A small sensor board is tied down on the coil ends of a motor, and something has to lie between them. The coil ends are bare enamelled wire, uneven, at 115 °C and for seconds at 150 °C. The board's solder joints must not rub on them, and its connector should stay under 105 °C.

The board is a curved strip about the motor's axis, from radius 35 to 52.5, over 98°. Three rows of sensor leads go down through it at radius 50.1, at its middle and 40° to each side, and must stay free.

Two cable ties, 2.5 wide and 1 thick, hold it. Each loops round one coil, 20° either side of the middle. The straps pass at radius 43.5, 4.1 mm to each side of those lines. The board may stand at most 3 mm above the coils. We build 50,000 motors a year.

This pad must insulate, keep heat back and stay springy, so that the ties remain tight on uneven wire. Silicone sheet does all three and bears 150 °C. I make it 2 mm thick, inside the 3 allowed, so that it can give under the ties and still keep the board off the enamel.

It is cut on a steel-rule die as a curved strip with the board's inner radius of 35 and its span of 98°, which supports the board to both ends. The outer edge stops at radius 48.6, 1.5 mm short of the sensor leads' centres, so one plain arc clears all three rows.

Four holes of 3.2 mm let the straps through and also keep the pad from creeping out. How cool the connector stays has to be measured in the motor.

CAD program (CadQuery, mm):

```python
"""Board pad."""

import math

import cadquery as cq

TEETH = 27
TOOTH_PITCH = 360 / TEETH
TOOTH_W = 4.5
LINER_T = 0.25
WIRE_D, ENAMEL = 1.1, 0.03  # one copper wire, and its class 180 enamel a side
COIL_R = TOOTH_W / 2 + LINER_T + ENAMEL + WIRE_D / 2
BOARD_R = (35, 52.5)
BOARD_SPAN = 98
PAD_R = 48.6
PAD_T = 2
TIE_ANGLES = (-1.5 * TOOTH_PITCH, 1.5 * TOOTH_PITCH)
TIE_R = 43.5
TIE_T = 1
TIE_HOLE_D = 3.2
TIE_HALF = COIL_R + WIRE_D / 2 + TIE_T / 2


def polar(radius, degrees):
    angle = math.radians(degrees)
    return (radius * math.cos(angle), radius * math.sin(angle))


def arc_strip(inner, outer, span):
    """A curved strip about +Y."""
    start, end = 90 - span / 2, 90 + span / 2
    return (
        cq.Workplane("XY")
        .moveTo(*polar(inner, start))
        .lineTo(*polar(outer, start))
        .threePointArc((0, outer), polar(outer, end))
        .lineTo(*polar(inner, end))
        .threePointArc((0, inner), polar(inner, start))
        .close()
    )


def tie_holes():
    return [
        polar(math.hypot(TIE_HALF, TIE_R), math.degrees(math.atan2(TIE_R, side * TIE_HALF)) + angle)
        for angle in TIE_ANGLES
        for side in (-1, 1)
    ]


result = (
    arc_strip(BOARD_R[0], PAD_R, BOARD_SPAN)
    .pushPoints(tie_holes())
    .circle(TIE_HOLE_D / 2)
    .extrude(PAD_T)
)
```
